This link joins a robot's elbow joint to its forearm, at a right angle. The two axes cross at the datum; Z points to the joint, X to the forearm.
- Joint face at Z = 62.5 mm: enters a recess 76 mm across and 3 mm deep. Clamp rim 92 mm across, on an 87 mm neck. A rubber ring seats on 113 mm behind the clamp.
- Forearm face at X = 65.5 mm: enters a 58 mm recess, also 3 mm deep. Clamp rim 74 mm across, on a 69 mm neck. A rubber ring round the 95 mm clamp presses on a shoulder behind the neck.
- Both rims are 2.3 mm thick at the edge and 3 mm at the neck; rim and neck together are 5.5 mm long.
- 3 mm key pins: 40.7 mm from the Z axis towards the forearm, and 31.7 mm from the X axis towards the joint.
- Supply wires pass through.
- Load: 150 N m. Each clamp presses its rim with up to 31 kN.
- 5,000 a year; castings are aged outside.

Two round faces at a right angle with a passage between them suggest a hollow casting. Inside, it is wider than its 70 and 52 mm throats, so no metal core could be drawn out. I cast it in A356 in a metal mould round a sand core, which is held by a print in each port.

The body is a cone from the joint that closes in a ball of 49.5 mm radius, with the forearm's neck on its side. The wall is 4 mm.

At the forearm's neck, 69 mm outside and 52 mm inside, 150 N m gives only 7 MPa. The smaller clamp rim decides the temper: 31 kN round its 217 mm root is 143 N/mm. Where the faces meet flat, the forearm's rim backs it. At worst they touch only inside the root, and then 1.45 mm lever on 3 mm of metal bends it to about 140 MPa. As-cast metal would then be likely to yield, so the casting is aged to T6 before the faces, rims and key holes are machined.

The model, in CadQuery:

```python
"""Elbow."""

import math
import cadquery as cq

FOREARM_SETBACK = 131
SLIP = 0.02
LEAD_IN = 0.4
DRILL_POINT = 140
VEE_TIP, VEE_ROOT, VEE_HEIGHT, NECK_WIDTH = 2.3, 3, 2.5, 5.5
PILOT_HEIGHT = 2.5
PILOT_WALL = 3
BAND_LAND = 1.5  # beyond a large clamp its rubber ring seals on a closed land, and stands on a shoulder
VEE = dict(pilot_r=38, key_r=40.7, neck_r=43.5, clamp_r=56.5, band_r=58.3)
FOREARM_VEE = dict(pilot_r=29, key_r=31.7, neck_r=34.5)
LARGE_FACE, LARGE_PORT_R = -68.5, 57.5
KEY_D, KEY_DEPTH = 3, 5
ELBOW_R, ELBOW_PORT_R, ELBOW_PORT, ELBOW_WALL = 49.5, 48.5, 60, 4
ELBOW_FACE = FOREARM_SETBACK + LARGE_FACE

# Section planes of the ports: local Y points out of the port, local X to its key
ELBOW_PORTS = [
    cq.Plane(origin=(0, 0, ELBOW_FACE), xDir=(1, 0, 0), normal=(0, -1, 0)),
    cq.Plane(origin=(ELBOW_PORT + NECK_WIDTH, 0, 0), xDir=(0, 0, 1), normal=(0, 1, 0)),
]


def spin(points, plane, x=0):
    """Revolves (radius, height) corners about the plane's local Y axis, moved out by x."""
    return cq.Workplane(plane).center(x, 0).polyline(points).close().revolve(360, (0, 0, 0), (0, 1, 0))


def ring(r0, r1, z0, z1):
    return [(r0, z0), (r1, z0), (r1, z1), (r0, z1)]


def vee_rim(vee, face, way):
    """From the mating face over the V rim to the back of its neck; way is the side on which the metal lies."""
    neck_r = vee["neck_r"]
    tip = neck_r + VEE_HEIGHT
    return [(tip, face), (tip, face + way * VEE_TIP), (neck_r, face + way * VEE_ROOT), (neck_r, face + way * NECK_WIDTH)]


def vee_pilot(vee, face):
    r, top = vee["pilot_r"] - SLIP, face + PILOT_HEIGHT
    return [(vee["pilot_r"] - PILOT_WALL, top), (r - LEAD_IN, top), (r, top - LEAD_IN), (r, face)]


def vee_port(vee):
    return [*vee_pilot(vee, 0), *vee_rim(vee, 0, -1), (vee["pilot_r"] - PILOT_WALL, -NECK_WIDTH)]


def vee_key(vee, port):
    """Cutter for the reamed hole of a key pin."""
    r = KEY_D / 2
    point = r / math.tan(math.radians(DRILL_POINT / 2))
    return spin([(0, 0), (r, 0), (r, -KEY_DEPTH), (0, -KEY_DEPTH - point)], port, vee["key_r"])


def on_port_root(edge):
    """Whether an edge lies where the side neck meets the body."""
    middle = edge.positionAt(0.5)
    return (
        edge.geomType() != "LINE"
        and 5 < middle.x < ELBOW_PORT - 1
        and abs(math.hypot(middle.y, middle.z) - ELBOW_PORT_R) < 0.01
    )


def elbow_body(inset=0):
    """A cone that closes in a ball, with the forearm's neck on its side; inset gives the room inside."""
    r, top = ELBOW_R - inset, ELBOW_FACE - NECK_WIDTH
    lean = math.atan2(LARGE_PORT_R, top) - math.asin(ELBOW_R / math.hypot(LARGE_PORT_R, top))
    end = top - 1.5 * inset
    tangent = (r * math.cos(lean), -r * math.sin(lean))
    middle = -(math.pi / 2 + lean) / 2
    body = (
        cq.Workplane(cq.Plane(origin=(0, 0, 0), xDir=(-1, 0, 0), normal=(0, 1, 0)))
        .moveTo(0, -r)
        .threePointArc((r * math.cos(middle), r * math.sin(middle)), tangent)
        .lineTo(r / math.cos(lean) + end * math.tan(lean), end)
        .lineTo(0, end)
        .close()
        .revolve(360, (0, 0, 0), (0, 1, 0))
    )
    side = cq.Plane(origin=(0, 0, 0), xDir=(0, 0, -1), normal=(0, -1, 0))
    body = body.union(spin(ring(0, ELBOW_PORT_R - inset, 0, ELBOW_PORT - 1.5 * inset), side))
    if not inset:
        body = body.edges().filter(on_port_root).fillet(3)
    return body


elbow = elbow_body().cut(elbow_body(ELBOW_WALL))
for vee, port in zip((VEE, FOREARM_VEE), ELBOW_PORTS):
    elbow = elbow.union(spin(vee_port(vee), port))
    elbow = elbow.cut(spin(ring(0, vee["pilot_r"] - PILOT_WALL, -20, 0), port))

# land of the rubber ring, behind the large V rim's neck
elbow = elbow.cut(
    spin(ring(VEE["clamp_r"], VEE["band_r"], -NECK_WIDTH - BAND_LAND, -NECK_WIDTH), ELBOW_PORTS[0])
)

for vee, port in zip((VEE, FOREARM_VEE), ELBOW_PORTS):
    elbow = elbow.cut(vee_key(vee, port))

result = elbow
```
